We need the upright for one rear corner of a floor-standing machine cabinet, 30 a year.

- It stands between a bottom and a top rail, both 40 mm square steel tube, whose facing sides are 1,280 mm apart. Its outer faces must be flush with theirs.
- Sheet panels close the two openings that meet at this corner, so they fix to two adjacent faces. Each is held by three M4 screws on the face's centreline, at mid-height and 480 mm above and below. The screws are driven from the panel's side, and nobody can reach behind the thread. They also earth the panels to the frame.
- Load: take half the loaded machine on this corner, 1,000 N downwards.
- Dry factory hall, indoors.

At 1,000 N strength hardly matters. A 40 × 40 × 2 tube has 294 mm² of steel, or 270 mm² at a pair of holes, so it sees under 4 MPa. What settles the section is the neighbours: the same tube as the rails comes flush on every side and welds square to them.

It is S235, sawn to 1,280 mm, drilled in a jig and powder coated with the welded frame. The six holes are masked from the coat, so that the nuts still go in and their knurls earth the panels on bare steel.

A 2 mm wall is too thin for a good M4 thread, and the back can't be reached, so each screw gets a blind rivet nut in a 6 mm hole. Three holes go in each of two adjacent faces, at the same heights. The nuts don't meet inside: one reaches 10 mm in from its face, and the side of the other begins at 17 mm.

CAD program (build123d, mm):

```python
"""Corner post."""

from collections import namedtuple
from math import radians, tan
from build123d import *

RIGHT, LEFT, FAR, NEAR, UP, DOWN = (Vector(v) for v in [(1, 0, 0), (-1, 0, 0), (0, 1, 0), (0, -1, 0), (0, 0, 1), (0, 0, -1)])
BOTH = (-1, 1)
CLEARANCE = {3: 3.4, 4: 4.5, 5: 5.5, 6: 6.6, 8: 9, 10: 11, 20: 21}
DRILL_POINT, LEAD_IN = 140, 0.5
RIVET_NUT_D = 7
PANEL_NUT_D = 6
Bore = namedtuple("Bore", "at along d depth pitch blind seat reamed core lead", defaults=(0, False, None, False, None, 0))


def bores(points, along, d, depth, **kind):
    return [Bore(Vector(p), along, d, depth, **kind) for p in points]


def tap_drill(hole):
    return round(hole.d - hole.pitch, 1) if hole.d < 14 else round((hole.d - hole.pitch) * 2) / 2


DEPTH, LENGTH, HEIGHT, UNDER = 740, 1340, 1360, 140
TUBE, TUBE_WALL, TUBE_R = 40, 2, 4
BAY = 950
HALF = TUBE / 2
MID_Z = UNDER + HEIGHT / 2
POST_L, CROSS_L = HEIGHT - 2 * TUBE, DEPTH - 2 * TUBE
POST_X, POST_Y = DEPTH / 2 - HALF, LENGTH / 2 - HALF
BEAM_X = 120
BRIDGE_L = 2 * BEAM_X - TUBE
ROOF_SIDE_X = (POST_X + BEAM_X) / 2
POST_SCREWS, ROOF_SCREWS = (-480, 0, 480), (-60, 60)  # panel screws
RAIL_SCREWS = [x + s for x in (-ROOF_SIDE_X, 0, ROOF_SIDE_X) for s in ROOF_SCREWS]
HINGE_Z = 420
HINGE_HOLES = 30
FOOT_M = 20
BOARD_Z = 200
MOUNT_SCREW_Y = 55
Guide = namedtuple("Guide", "w h screw hole seat sink pitch end block_w block_l height gap holes tap_depth")
BIG = Guide(23, 22, 6, 7, 11, 9, 60, 20, 48, 84, 40, 5.5, 35, 8)
LIFT_RAIL_L = 1060
LIFT_RAIL_Z = 340


def rail_holes(guide, length):
    return [guide.end + k * guide.pitch for k in range(round((length - 2 * guide.end) / guide.pitch) + 1)]


KEY_HOLES = rail_holes(BIG, LIFT_RAIL_L)[2:-1:3]  # rail holes left open, through which a key reaches the strip's screws
STRIP_SCREWS = [z - MID_Z for z in (240, 290, *(LIFT_RAIL_Z + s for s in KEY_HOLES), 1430)]


def panel_holes(face, stations):
    return wall_bores(face, stations, PANEL_NUT_D)


def wall_bores(face, stations, d, lead=0):
    return bores([face * HALF + UP * s for s in stations], -face, d, TUBE_WALL, lead=lead)


def rivet_holes(face, stations):
    return wall_bores(face, stations, RIVET_NUT_D, LEAD_IN)


HINGE_STATIONS = [k * HINGE_Z + j * HINGE_HOLES / 2 for k in BOTH for j in BOTH]
MOUNT_STATIONS = [j * MOUNT_SCREW_Y for j in BOTH]
TUBES = {
    "top_rail": (LENGTH, []),
    "bottom_rail": (LENGTH, [h for face in (LEFT, RIGHT) for h in wall_bores(face, (-POST_Y, POST_Y), FOOT_M + 2)]),  # a raised foot's stud goes up into the post
    "cross_rail": (CROSS_L, panel_holes(RIGHT, RAIL_SCREWS)),
    "partition_rail": (CROSS_L, panel_holes(RIGHT, RAIL_SCREWS) + panel_holes(LEFT, RAIL_SCREWS)),
    "front_post": (POST_L, panel_holes(RIGHT, POST_SCREWS)),
    "corner_post": (POST_L, panel_holes(RIGHT, POST_SCREWS) + panel_holes(FAR, POST_SCREWS)),
    "back_post": (POST_L, panel_holes(RIGHT, POST_SCREWS) + panel_holes(LEFT, POST_SCREWS)),
    "hinge_post": (POST_L, panel_holes(RIGHT, POST_SCREWS) + rivet_holes(LEFT, HINGE_STATIONS)),
    "end_guide_post": (POST_L, panel_holes(RIGHT, POST_SCREWS) + panel_holes(LEFT, POST_SCREWS) + rivet_holes(FAR, STRIP_SCREWS)),
    "partition_guide_post": (POST_L, rivet_holes(FAR, POST_SCREWS + (-BOARD_Z, BOARD_Z)) + rivet_holes(NEAR, STRIP_SCREWS)),
    "roof_beam": (BAY, wall_bores(RIGHT, MOUNT_STATIONS, CLEARANCE[8]) + wall_bores(LEFT, MOUNT_STATIONS, 18)),
    "roof_bridge": (BRIDGE_L, panel_holes(RIGHT, ROOF_SCREWS)),
}


def at(point, z=UP, x=None):
    """A place whose own z points along z."""
    return Plane(Vector(point), x_dir=x or (FAR if abs(z.X) > 0.5 else RIGHT), z_dir=z).location


def section(outline, bore=None):
    """The half section of a round piece, from (diameter, z) points."""
    inner = bore or [(0, outline[0][1]), (0, outline[-1][1])]
    points = list(dict.fromkeys((d / 2, 0, z) for d, z in [*outline, *inner[::-1]]))
    return Face(Wire.make_polygon(points))


def drill(holes):
    tools = []
    for h in holes:
        steps = [(h.seat[0], 0), h.seat, (h.d, h.seat[1])] if h.seat else [(h.d + 2 * h.lead, 0), (h.d, h.lead)]
        steps.append((h.d, h.depth))
        if h.core:
            steps += [(tap_drill(h), h.depth), (tap_drill(h), h.core)]
        if h.blind:
            steps.append((0, steps[-1][1] + steps[-1][0] / 2 / tan(radians(DRILL_POINT / 2))))
        tools.append(Solid.revolve(section(steps), 360, Axis.Z).moved(at(h.at, h.along)))
    if tools:
        add(tools, mode=Mode.SUBTRACT)


kind = "corner_post"

length, holes = TUBES[kind]
with BuildPart() as piece:
    with BuildSketch():
        RectangleRounded(TUBE, TUBE, TUBE_R)
        RectangleRounded(TUBE - 2 * TUBE_WALL, TUBE - 2 * TUBE_WALL, TUBE_R - TUBE_WALL, mode=Mode.SUBTRACT)
    extrude(amount=length / 2, both=True)
    drill(holes)

result = piece.part
```
